The bed joins the table and column of a wafer grinder. Datum: middle of its lower front edge; y rearward, z up.

- Base: six pads, M16 bolts at x ±340, y 115, 665, 1,225.
- Table rails: 840 long, 23 wide, x ±160, centred on y 465, seat z 330; 14 M6 each, 60 apart.
- Table drive: seat z 275; M8 at x 50 and 120, y 56, 678, 735; 8 mm dowels at x 50 and 120, y 706. On the same seat, M4 for two limit sensors at x 71 and 99, y 86 and 629, and for lead clips at x 46, y 195, 395, 595, 925.
- Motor and cable chain under the table: keep x −135 to 25 free to z 118. The chain's foot: M5 at x −120 and −106, y 465, z 118.
- Column: seat z 480; M16 at x ±245, y 1,045, 1,150, 1,255; 10 mm dowels at x ±245, y 1,097. Column and head weigh 430 kg.
- Drip pan: M6 at x ±245, y 85, 485, 925, z 480.
- Gauge post, on the pan: M6 at x −271 and −219, y 641 and 693, z 480.
- Grinding force 300 N, upright, near y 740. Tilt at the wafer well under 1 µm per 100 mm.
- Room: 740 across, 700 at posts (y 0, 500, 1,090); length to y 1,330. At most 700 kg.
- Cables must pass: the vacuum hose leaves through the rear wall at x −226, z 330, the others on a shelf through the side at x −290, y 1,080 to 1,190, z 185. 40 a year.

Stiffness and damping matter more than strength here, so I choose grey iron GJL-300. It is cast from a foam pattern, which allows a hollow shape at 40 a year, then stress-relieved and milled. The rails' seat is scraped.

The bed is a box open below, 580 × 1,300 × 480 mm, with 24 mm walls and two 20 mm cross ribs. A well takes the table, with a ledge for the drive and a trough for motor and chain. The cut lies 0.41 m ahead of the column's bolts: 123 N m. The side walls alone have I = 4.4 × 10⁸ mm⁴, so the bed bends by about 1 µrad, or 0.1 µm over 100 mm.

Under the column the deck is 42 mm thick, so the M16 threads, drilled 36 deep, stay blind. The left rail lies against a 4 mm shoulder. Side windows let the foundry clear the inside. They cannot take lifting bars: at the three front pairs the trough reaches down to z 94 and stands across the openings, which begin at z 95. So the bare bed hangs from four M16 eye bolts. Two have their own threads at x ±245, y 50, drilled 36 deep, and the deck there is thickened from 24 to 42 mm between the front wall and y 75; the column's rearmost threads take the other two. The bed's 84.5 dm³ of iron weigh about 610 kg. On slings up to 45° from upright an M16 eye bolt carries 500 kg, so any two of the four are enough. Outside lugs reach the base's bolts between the posts.

CAD program (build123d, mm):

```python
"""Bed. Origin: middle of the lower front edge."""

import math
from build123d import *

def both(u, *vs):
    """A pattern that is symmetric about the middle: -u and +u at each v."""
    return [(side * u, v) for v in vs for side in (-1, 1)]


def corners(u, v):
    return both(u, -v, v)


def around(centres, pattern):
    return [(a + u, b + v) for a, b in centres for u, v in pattern]


def span(size, middle=0):
    return middle - size / 2, middle + size / 2


WIDTH = 800
DEPTH = 1700
BASE_X = 340
BASE_H = 80
BASE_Z = 135
BASE_TOP = BASE_Z + BASE_H
PAD_T = 25
PADS_Y = (150, 700, 1260)
WALL, RIB, CAST_R, CAST_STOCK = 24, 20, 10, 5
BED_W, BED_FRONT, BED_L, BED_Z, BED_TOP, BED_DECK = 580, 35, 1300, BASE_TOP + PAD_T, 720, 42
BED_H, BED_LUG, BED_LUG_SIZE, BED_LUG_X, SPOT_FACE = BED_TOP - BED_Z, 35, (100, 84), 315, (32, 2)
WELL_W, WELL_Y, WELL_Z = 400, (BED_FRONT + WALL, 1020), 577
TROUGH_W, LEDGE_X, TROUGH_Z = 290, 30, 358
SEATS_Y, SEAT_R, SEAT_MARGIN = (63, 1015), 16, 4  # milled seats of rails and drive
BED_RIBS_Y, BED_WINDOWS_Y, BED_WINDOW, BED_WINDOW_UP = (390, 700), (235, 545, 865, 1180), (170, 150), 170
BED_RUN_X, BED_CABLE_HOLE = -226, 60  # where the chuck's lines lie in the ribs
RIB_WINDOWS = [((120, 150), (160, 125)), ((64, 70), (BED_RUN_X, 250))]  # size and middle
TROUGH_WAY, WELL_WAY, VACUUM_WAY = (312, 406), (22, 538), (BED_RUN_X, 570)  # holes in the trough's side, the well's end and the rear wall
WEEP_HOLE, WEEP_HOLE_D = (-40, 970), 30  # in the trough's floor
BED_EYES, EYE_DECK_END = both(245, 85), 110  # threads for the front eye bolts, and how far back the deck is thickened for them
LEDGE_CLIPS = [(46, y) for y in (230, 430, 630, 960)]
COLUMN_Y = 1060
COLUMN_BOLTS = both(245, 20, 125, 230)
COLUMN_DOWELS = both(245, 72)
Y_GUIDE = dict(w=23, h=22, length=840, pitch=60, m=6, seat=13, block_w=48, block_l=84, top=40, holes=35)
Y_RAIL_X, Y_RAIL_Y, Y_RAIL_Z = 160, 500, 570
SHOULDER = 4
TABLE_RANGE = (-5, 495)
SCREW_HEIGHT = 45
NUT_REACH = 50
NUT_L = 60
NUT_FLANGE = 10
NUT_BRACKET_L = 45
BRACKET_W = 90
BRACKET_SCREWS, BRACKET_DOWELS, SMALL_DOWEL = both(35, 18, 75), both(35, 46), (8, 24)
CAP_T = 8
BUFFER_L = 12
END_SUPPORT_L = 24
END_SUPPORT_SCREWS = both(35, -END_SUPPORT_L / 2)
SENSOR_SCREWS = both(14, 0)
Y_SCREW_X = 85
Y_SCREW_Y = 695
SLIDER_Z = Y_RAIL_Z + Y_GUIDE["top"]
Y_SCREW_Z = SLIDER_Z - NUT_REACH
CHAIN_SCREWS = both(7, 0)
CHAIN_X = -113
CHAIN_Y = 500
PAN_SCREWS = both(245, 120, 520, 960)
GAUGE_POST = (-245, 702)
GAUGE_POST_SCREWS = corners(26, 26)
METRIC = {3: (0.5, 3.4, 5.5, 2.5), 4: (0.7, 4.5, 7, 3), 5: (0.8, 5.5, 8.5, 4), 6: (1, 6.6, 10, 5), 8: (1.25, 9, 13, 6),
          10: (1.5, 11, 16, 8), 12: (1.75, 13.5, 18, 10), 16: (2, 17.5, 24, 14)}
DOWEL_D = 10
DOWEL_IN = 20
PIN_GRIP = 0.02


def tap_drill(m, pitch=None):
    return round(m - (pitch or METRIC[m][0]) + 0.01, 1)


def rail_holes(guide):
    count = int((guide["length"] - 30) // guide["pitch"]) + 1
    return [(0, guide["pitch"] * (k - (count - 1) / 2)) for k in range(count)]


def nut_face(travel):
    """Where the ball nut's outer flange face stands on its screw."""
    return -CAP_T - BUFFER_L - travel[1]


def nut_bracket_middle(travel):
    return nut_face(travel) - NUT_FLANGE - NUT_BRACKET_L / 2


def screw_end(travel):
    """The shoulder at the screw's floating end."""
    return nut_face(travel) + travel[0] - NUT_L - BUFFER_L


def sensor_places(travel):
    """The nut's bracket trips each one between the end of the working stroke and the buffer."""
    return [(0, nut_bracket_middle(travel) + end + math.copysign(NUT_BRACKET_L / 2 - 1, end)) for end in travel]


ADD, CUT, MIDDLE = Mode.ADD, Mode.SUBTRACT, [(0, 0)]
ACROSS = {"X": Plane.YZ, "Y": Plane.XZ, "Z": Plane.XY}
ALONG = {"X": Vector(1, 0, 0), "Y": Vector(0, 1, 0), "Z": Vector(0, 0, 1)}


def outline(points, r=0):
    with BuildSketch() as sketch:
        Polygon(*points, align=None)
        if r:
            fillet(sketch.vertices(), r)
    return sketch.sketch


def rectangle(us, vs):
    return [(us[0], vs[0]), (us[1], vs[0]), (us[1], vs[1]), (us[0], vs[1])]


def prism(sketch, a, b, axis="Z", mode=ADD):
    extrude(Pos(ALONG[axis] * min(a, b)) * (ACROSS[axis] * sketch), abs(b - a), dir=ALONG[axis], mode=mode)


def pad(size, a, b, at=MIDDLE, axis="Z", r=0, mode=ADD):
    """Rectangles of one size, with corner radius r."""
    with BuildSketch() as sketch:
        with Locations(*at):
            RectangleRounded(*size, r) if r else Rectangle(*size)
    prism(sketch.sketch, a, b, axis, mode)


def pocket(size, a, b, at=MIDDLE, axis="Z", r=0):
    pad(size, a, b, at, axis, r, CUT)


def block(xs, ys, zs, mode=ADD, r=0, axis="Z"):
    """A block between limits; r rounds its edges along the axis."""
    us, vs, ws = {"X": (ys, zs, xs), "Y": (xs, zs, ys), "Z": (xs, ys, zs)}[axis]
    pad((abs(us[1] - us[0]), abs(vs[1] - vs[0])), *ws, [(sum(us) / 2, sum(vs) / 2)], axis, r, mode)


def rod(d, a, b, at=MIDDLE, axis="Z", mode=ADD):
    with BuildSketch() as sketch:
        with Locations(*at):
            Circle(d / 2)
    prism(sketch.sketch, a, b, axis, mode)


def hole(d, a, b, at=MIDDLE, axis="Z"):
    rod(d, a, b, at, axis, CUT)


def tapped(m, face, depth, at=MIDDLE, axis="Z", pitch=None):
    """Blind threads, drilled three pitches deeper; the sign of depth is the way in."""
    pitch = pitch or METRIC[m][0]
    hole(m, face, face + depth, at, axis)
    hole(tap_drill(m, pitch), face, face + depth + math.copysign(3 * pitch, depth), at, axis)


def clearance(m, a, b, at=MIDDLE, axis="Z"):
    hole(METRIC[m][1], a, b, at, axis)


def cast_form(section, a, b, axis="Z", mode=ADD):
    """A body or room of a casting, with all its edges rounded."""
    with BuildPart() as form:
        prism(outline(section, CAST_R + 2), a, b, axis)
        fillet(form.edges().filter_by(ACROSS[axis]), CAST_R)
    add(form.part, mode=mode)


def bays(start, ribs, end):
    """The rooms between ribs."""
    limits = [start, *[side for rib in ribs for side in span(RIB, rib)], end]
    return list(zip(limits[::2], limits[1::2]))


def on_bed(places):
    return around([(0, -BED_FRONT)], places)


def along_bed(ys):
    return [y - BED_FRONT for y in ys]


def drive_holes(origin, travel):
    """Where a feed drive is fastened: its screws, its dowels and the screws of its two sensors."""
    supports = BRACKET_SCREWS + around([(0, screw_end(travel))], END_SUPPORT_SCREWS)
    return [around(origin, at) for at in (supports, BRACKET_DOWELS, around(sensor_places(travel), SENSOR_SCREWS))]


def bed_seats():
    """Limits and floor of what is milled in the well. The left rail is the master, and lies against its seat's edge."""
    ys, seat = along_bed(SEATS_Y), Y_RAIL_Z - BED_Z
    rails = Y_RAIL_X + Y_GUIDE["w"] / 2
    return [(span(2 * (Y_RAIL_X + SEAT_MARGIN) + Y_GUIDE["block_w"] - 2), ys, seat + SHOULDER),
            ((-rails, rails + SEAT_MARGIN), ys, seat),
            ((0, Y_SCREW_X + (BRACKET_W + SEAT_MARGIN) / 2), ys, Y_SCREW_Z - SCREW_HEIGHT - BED_Z)]


def bed_casting():
    """A ribbed box, open below, with a well for the table, a ledge for its drive and a trough for the chuck's motor."""
    floor, trough, ledge = WELL_Z - BED_Z, TROUGH_Z - BED_Z, bed_seats()[2][2] + CAST_STOCK
    (front, rear), inside, below = along_bed(WELL_Y), BED_W / 2 - WALL, -2 * WALL

    def well(wall, top):
        wide, narrow = WELL_W / 2 + wall, TROUGH_W / 2 + wall
        under = wall and wall + CAST_STOCK
        return [(-wide, top), (-wide, floor - under), (-narrow, floor - under), (-narrow, trough - wall), (LEDGE_X + wall, trough - wall),
                (LEDGE_X + wall, ledge - under - wall / 4), (narrow, ledge - under - wall / 4), (narrow, floor - under), (wide, floor - under), (wide, top)]

    with BuildPart() as part:
        block(span(BED_W), (0, BED_L), (-CAST_STOCK, BED_H + CAST_STOCK), r=2 * CAST_R)
        pad(BED_LUG_SIZE, -CAST_STOCK, BED_LUG + SPOT_FACE[1], on_bed(both(BED_LUG_X, *PADS_Y)), r=2 * CAST_R)
        fillet([edge for edge in part.edges(Select.NEW) if edge.center().Z > 0], CAST_R)
        cast_form(well(0, BED_H + 2 * WALL), front, rear, "Y", CUT)
        for ys in bays(front, along_bed(BED_RIBS_Y), rear):
            cast_form([(inside, BED_H - WALL), *well(WALL, BED_H - WALL)[::-1], (-inside, BED_H - WALL), (-inside, below), (inside, below)], *ys, "Y", CUT)
        cast_form(rectangle(span(2 * inside), (below, BED_H - BED_DECK)), rear + WALL, BED_L - WALL, "Y", CUT)
        for x, _ in BED_EYES:  # the thicker deck reaches into the walls around it
            block(span((BED_W - WELL_W) / 2 - WALL, x), (front - WALL / 2, EYE_DECK_END - BED_FRONT), (BED_H - BED_DECK, BED_H), r=CAST_R, axis="X")
        for size, middle in RIB_WINDOWS:
            pocket(size, front + WALL, rear + 2 * WALL, [middle], "Y", r=3 * CAST_R)
        for side in (-1, 1):  # windows by which the foundry clears the inside
            pocket(BED_WINDOW, side * inside, side * BED_W / 2, [(y, BED_WINDOW_UP) for y in along_bed(BED_WINDOWS_Y)], "X", r=4 * CAST_R)
        hole(BED_CABLE_HOLE, -TROUGH_W / 2 - WALL, -TROUGH_W / 2, around([(-BED_FRONT, -BED_Z)], [TROUGH_WAY]), "X")
        hole(WEEP_HOLE_D, trough - WALL, trough, on_bed([WEEP_HOLE]))
        for way, y in ((WELL_WAY, rear), (VACUUM_WAY, BED_L - WALL)):
            hole(BED_CABLE_HOLE, y - CAST_R, y + WALL, around([(0, -BED_Z)], [way]), "Y")
    return part.part


_, seat, ledge = [floor for *_, floor in bed_seats()]
supports, dowels, sensors = drive_holes(on_bed([(Y_SCREW_X, Y_SCREW_Y)]), TABLE_RANGE)
lugs, column = on_bed(both(BASE_X, *PADS_Y)), on_bed([(0, COLUMN_Y)])
with BuildPart() as part:
    add(bed_casting())
    block(span(WIDTH), (-WALL, DEPTH), (0, BED_H), Mode.INTERSECT)
    for xs, ys, floor in bed_seats():
        block(xs, ys, (floor, BED_H), CUT, r=SEAT_R)
    clearance(16, 0, BED_LUG, lugs)
    hole(SPOT_FACE[0], BED_LUG, BED_LUG + SPOT_FACE[1], lugs)
    tapped(6, seat, -14, around(on_bed(both(Y_RAIL_X, Y_RAIL_Y)), rail_holes(Y_GUIDE)))
    tapped(8, ledge, -17, supports)
    hole(SMALL_DOWEL[0] - PIN_GRIP, ledge, ledge - SMALL_DOWEL[1] / 2 - 2, dowels)
    tapped(4, ledge, -9, sensors + on_bed(LEDGE_CLIPS))
    tapped(5, TROUGH_Z - BED_Z, -10, on_bed(around([(CHAIN_X, CHAIN_Y)], CHAIN_SCREWS)))
    tapped(6, BED_H, -14, on_bed(PAN_SCREWS + around([GAUGE_POST], GAUGE_POST_SCREWS)))
    tapped(16, BED_H, -30, on_bed(BED_EYES) + around(column, COLUMN_BOLTS))
    hole(DOWEL_D - PIN_GRIP, BED_H, BED_H - DOWEL_IN - 2, around(column, COLUMN_DOWELS))

result = part.part
```
